Where a window regulator's rope leaves a pulley and enters its sheath, the sheath pushes back on the steel rail as hard as the rope pulls. This part joins sheath to rail. Datum: the rope's axis, at the rail's end face.

- Rail: a channel 6 mm wide, with walls 1.9 mm thick. The floor's upper face is 5.1 mm below the axis and its underside 7 mm below. The end face leans 8.4 degrees from square, its top toward the sheath.
- A 2.7 mm hole in the floor, 20 mm back from the end face, is free for fastening.
- Room under the floor: 3 mm.
- Sheath: 5 mm outside, 2.2 mm bore; rope 1.5 mm.
- Thrust up to 500 N. With the rope slack, the fitting must stay in the rail and the sheath in the fitting.
- Snaps in without tools.
- -40 to +85 °C, wet; 200,000 a year.

Thrust goes straight from sheath to shoulder to rail, so the snap only has to hold the part when the rope is slack. Acetal suits the snap, and the part is moulded along its axis, with two slides for the gap between fin and latch.

The body is 11 mm across, which covers both channel walls: 500 N on about 29 mm² is 17 MPa. Its shoulder is cut to the end face's lean, so thrust also presses the fitting down into the channel. A 5.7 mm spigot lies between the walls, and a fin under it ends 0.1 mm above the floor, which keeps the rope's axis at its height.

The latch arm runs 21.5 mm back under the floor, 2.2 mm thick, with a barb reaching 0.6 mm into the hole. At that length snapping in strains it only about 0.5%.

The sheath sits 10.5 mm deep, gripped by three ribs. Spread over the sheath's whole end, the thrust would be 500 / 15.8 = 32 MPa, which leaves almost no margin in hot acetal. But the steel winding bears it, not the plastic jacket and liner: at a typical 2.8 mm inside and 4.2 mm outside, that is 500 / 7.7 = 65 MPa, nearly twice the 35 MPa or so at which acetal yields at 85 °C. The seat as drawn is too weak. Before it is made, each sheath end needs a steel cap, crimped onto the jacket so that the sheath can't slip out of it when the rope is slack, 7 mm outside, with an end 1 mm thick and a 2.2 mm hole, and the socket must grow to 7.2 mm, with its ribs on 6.7 mm. The seat then sees 500 / 34.7 = 14 MPa.

CAD program (FreeCAD, mm):

```python
"""End fitting. The origin is on the rope's axis at the rail's end face; z runs out along the sheath, x up, away from the rail's floor."""

from math import cos, radians, sin, tan

import FreeCAD as App
import Part
from FreeCAD import Vector

BOW = 1200
GROOVE_H = 7
CORE_DRAFT = 0.6
SHEET = 1.9
SEAT_S = 212  # the rail is bowed to radius BOW from its middle up to here, then runs straight on to the pulley
ARM_ANGLE = 34
ARM_L = 30
LATCH_HOLE, LATCH_AT = 2.7, 10  # in the channel's floor, for the end fitting's barb
PLATE_PLAY = 0.1
ROPE_FLARE = 2.5
FITTING_D, FITTING_L = 11, 14
SOCKET_D, SOCKET_L, GRIP_RIBS, GRIP_D = 5.2, 10.5, 3, 4.7  # ribs that bite the sheath's jacket
SPIGOT_D, SPIGOT_L, ROPE_BORE, FIN_W = 5.7, 7, 2.2, 2.2  # the spigot lies in the rail's channel, and its fin on the floor
LATCH_W, LATCH_T, LATCH_BARB = 4, 2.2, 0.6  # an arm that reaches under the floor and snaps into it


def slope(run, angle=CORE_DRAFT):
    return abs(run) * tan(radians(angle))


def rectangle(x0, x1, y0, y1, z):
    return Part.makePolygon([
        Vector(x0, y0, z),
        Vector(x1, y0, z),
        Vector(x1, y1, z),
        Vector(x0, y1, z),
        Vector(x0, y0, z),
    ])


def block(x0, x1, y0, y1, z0, z1):
    """A block on a rectangle at z0, narrowing toward z1."""
    d = slope(z1 - z0)
    return Part.makeLoft(
        [rectangle(x0, x1, y0, y1, z0), rectangle(x0 + d, x1 - d, y0 + d, y1 - d, z1)],
        True,  # solid
        True,  # ruled
    )


def cone(d, z0, z1, draft=CORE_DRAFT):
    """A cone of diameter d at z0, narrowing toward z1 (widening, if the draft is negative)."""
    return Part.makeCone(
        d / 2, d / 2 - slope(z1 - z0, draft), abs(z1 - z0), Vector(0, 0, z0), Vector(0, 0, z1 - z0)
    )


def shoulder():
    """An end fitting's seat. The channel's end face leans, its top toward the sheath, so the sheath's thrust also holds the fitting down."""
    tilt = SEAT_S / BOW
    normal = Vector(-sin(tilt) * cos(radians(ARM_ANGLE)), 0, cos(tilt))
    return App.Placement(Vector(0, 0, 0), App.Rotation(Vector(0, 0, 1), normal))


floor, arm, hole = FITTING_L - SOCKET_L, -GROOVE_H - PLATE_PLAY, LATCH_AT - ARM_L

fitting = cone(FITTING_D, -2, FITTING_L)
rim = [e for e in fitting.Edges if e.CenterOfMass.z > FITTING_L - 0.01]
fitting = fitting.makeFillet(0.6, rim)

below = Part.makeBox(60, 60, 20, Vector(-30, -30, -20))
below.Placement = shoulder()
fitting = fitting.fuse(
    block(arm - LATCH_T, 1 - FITTING_D / 2, -LATCH_W / 2, LATCH_W / 2, -2, 2)
).cut(below)

fitting = fitting.fuse([
    cone(SPIGOT_D, 1, -SPIGOT_L),
    block(SHEET + PLATE_PLAY - GROOVE_H, -2, -FIN_W / 2, FIN_W / 2, 0, -SPIGOT_L),
    block(arm - LATCH_T + 0.02, arm, 0.02 - LATCH_W / 2, LATCH_W / 2 - 0.02, -1, hole - 1.5),
])

profile = [
    (arm - 1, hole + 1),
    (arm - 1, hole - 1.2),
    (arm - 0.2, hole - 1.2),
    (LATCH_BARB - GROOVE_H, hole + 0.5),
    (LATCH_BARB - GROOVE_H, hole + 1),
]
outline = Part.makePolygon([Vector(x, -LATCH_HOLE / 4, z) for x, z in profile + profile[:1]])
barb = Part.Face(outline).extrude(Vector(0, LATCH_HOLE / 2, 0))

fitting = (
    fitting
    .fuse(barb)
    .cut(cone(SOCKET_D, floor, FITTING_L, -CORE_DRAFT))
    .cut(cone(ROPE_BORE, floor, -SPIGOT_L, -ROPE_FLARE))
)

rib = block(GRIP_D / 2, SOCKET_D / 2 + 1, -0.4, 0.4, floor, FITTING_L - 2)
for i in range(GRIP_RIBS):
    fitting = fitting.fuse(rib.rotated(Vector(0, 0, 0), Vector(0, 0, 1), i * 360 / GRIP_RIBS))

result = fitting.removeSplitter()
Part.show(result)
```
